Two of these are needed, one for each rear corner of a light rolling stand, to carry a braked caster that stands outside the cabinet's rear panel. Take the swivel axis as datum, with x forward and y outward: the card floor above begins at x 32, the 1.5 mm rear panel stands on it at x 37.5, and the round wall's inner face has a radius of 496.8 mm about the point x 209, y -360. The caster has a 60 mm square plate with M5 holes on a 48 mm square, and its wheel touches the ground 24 mm off the axis with up to 80 N; the other corner is a mirror image.

Because the caster hangs behind the panel, the piece works as a short cantilever, and bolts would crush card. I use 6 mm plywood, cut by laser, with drilled 5.5 mm bolt holes.

It runs from x -34, just behind the caster plate, to x 54. That gives 22 mm of glued overlap under the floor and reaches 15 mm past the panel's front face. Outward it follows the wall on radius 496.7 mm, so its curved edge can be glued there too.

At the panel the section is 140 mm wide. With the wheel trailing rearward, the stress is 80 × (37.5 + 24) / (140 × 6² / 6) = 6 MPa, low for plywood.

The piece is flat and its hole pattern symmetrical, so turned over it fits the other corner.

The part in CadQuery (millimetres):

```python
"""Corner pad. Carries a bay caster under the corner of bulkhead and wall; turned over, it fits the other corner."""

import cadquery as cq

BOARD = 1.5
GLUE, PLAY = 0.1, 0.2
COUNTER_R = 500
WALL_R = COUNTER_R - BOARD - PLAY
WALL_IN = WALL_R - BOARD
CORE_R = WALL_IN - GLUE
CASTER_PITCH = 48
BAY_CASTER = (-209, 360)
PAD_T = 6
PAD_W = 68
CORNER_PAD_LAP = 15
BOLT_HOLE_D = 5.5
BULKHEAD_X = -170


def box_from(x0, x1, y0, y1):
    return [(x0, y0), (x1, y0), (x1, y1), (x0, y1)]


BOLT_CORNERS = [(x * CASTER_PITCH / 2, y * CASTER_PITCH / 2) for x in (-1, 1) for y in (-1, 1)]

x, y = BAY_CASTER
core = cq.Workplane("XY").moveTo(-x, -y).circle(CORE_R).extrude(PAD_T)

result = (
    cq.Workplane("XY")
    .polyline(box_from(-PAD_W / 2, BULKHEAD_X + CORNER_PAD_LAP - x, -PAD_W / 2, 2 * PAD_W))
    .close()
    .pushPoints(BOLT_CORNERS)
    .circle(BOLT_HOLE_D / 2)
    .extrude(PAD_T)
    .intersect(core)
)
```
